A driverless forklift's 350 kg battery, 787 mm long and 337 mm wide, rolls out sideways over five loose conveyor rollers, and a pair of these parts holds the rollers' ends and keeps the battery on its course. Each roller is 38 mm in diameter and 337 mm long, with a fixed 12 mm axle standing out 12 mm at either end; the axles lie 21.3 mm above the steel bay floor, at 170 mm pitch about the bay's middle, and must lift out by hand for cleaning. The bay is 868.6 mm long between its side plates, two rollers may briefly carry the whole battery, and 400 parts are needed a year.

When two rollers carry everything, each axle end brings 350 x 9.81 / 4 = 858 N. On a 12 mm axle in 6.35 mm plate that is only 11 MPa, so a plain laser-cut strip of S355, welded upright to the floor, is enough.

Five slots 12.2 mm wide are open at the top, so a roller drops in and lifts out without tools. Their round bottoms leave 15 mm of steel above the floor.

The strip is 65 mm high. Its top edge stands 25 mm above the battery's underside and so guides the tray, with 2 mm of room on each side. The upper corners are rounded to 8 mm. At 829 mm long it stops 20 mm short of each side plate, which leaves access for welding its ends.

The battery comes in through a window in the side plate that leaves it 2.5 mm on each side, so the tray could catch a square rail end by 0.5 mm. Both ends are therefore ground to a taper 20 mm long and 2 mm deep, over the top 30 mm, which begins 5 mm below the battery's underside. Where the rounded corner meets the top edge, 8 mm in, the taper is still 1.2 mm deep; a 3 mm chamfer on the upright edge would leave the top of that corner square. Both faces are tapered, so a rail can't be welded in the wrong way round, and the tips keep 2.35 mm of steel.

The part in FreeCAD (millimetres):

```python
"""Roller rail. z counts from the ground, and the bay floor lies at z = 170.65; x counts from the bay's middle."""

import FreeCAD as App
import Part
from FreeCAD import Vector

P6 = 6.35
P13 = 12.7
P19 = 19.05


def grid(xs, ys):
    return [(x, y) for x in xs for y in ys]


BODY_HALF = 447
BAY_HALF = BODY_HALF - P13
BELLY_Z = 50
BEAM = 101.6
BEAM_TOP = BELLY_Z + BEAM
BATTERY_Z = 211
ROLLER_X, ROLLER_D = (-340, -170, 0, 170, 340), 38


def outline(z, *corners):
    """A face at height z through corners (x, y)."""
    points = [Vector(x, y, z) for x, y in corners]
    return Part.Face(Part.makePolygon(points + points[:1]))


def slot(x, z, length, width):
    """An upright slot through the plate, centred on (x, z), with length between its arcs' centres."""
    r, y = width / 2, -P6
    low, high = z - length / 2, z + length / 2
    a, b = Vector(x - r, y, low), Vector(x + r, y, low)
    c, d = Vector(x + r, y, high), Vector(x - r, y, high)
    wire = Part.Wire([
        Part.Arc(a, Vector(x, y, low - r), b).toShape(),
        Part.LineSegment(b, c).toShape(),
        Part.Arc(c, Vector(x, y, high + r), d).toShape(),
        Part.LineSegment(d, a).toShape(),
    ])
    return Part.Face(wire).extrude(Vector(0, 2 * P6, 0))


low = BEAM_TOP + P19
top = BATTERY_Z + 25
half = BAY_HALF - 20
plate = Part.makeBox(2 * half, P6, top - low, Vector(-half, -P6 / 2, low))
corners = [
    e for e in plate.Edges
    if abs(e.CenterOfMass.z - top) < 0.01 and abs(abs(e.CenterOfMass.x) - half) < 0.01
]
plate = plate.makeFillet(8, corners)
cuts = [slot(x, z, 80, 12.2) for x, z in grid(ROLLER_X, [BATTERY_Z - ROLLER_D / 2 + 40.1])]

# Lead-ins for the tray, on both faces: 20 long, and 2 deep at the rail's ends; the cuts run on 5 past them.
for x, y in grid((-1, 1), (-1, 1)):
    lead_in = outline(
        BATTERY_Z - 5,
        (x * (BAY_HALF - 40), y * P6 / 2),
        (x * (BAY_HALF - 15), y * P6 / 2),
        (x * (BAY_HALF - 15), y * (P6 / 2 - 2.5)),
    )
    cuts.append(lead_in.extrude(Vector(0, 0, 40)))

result = plate.cut(cuts).removeSplitter()
Part.show(result)
```
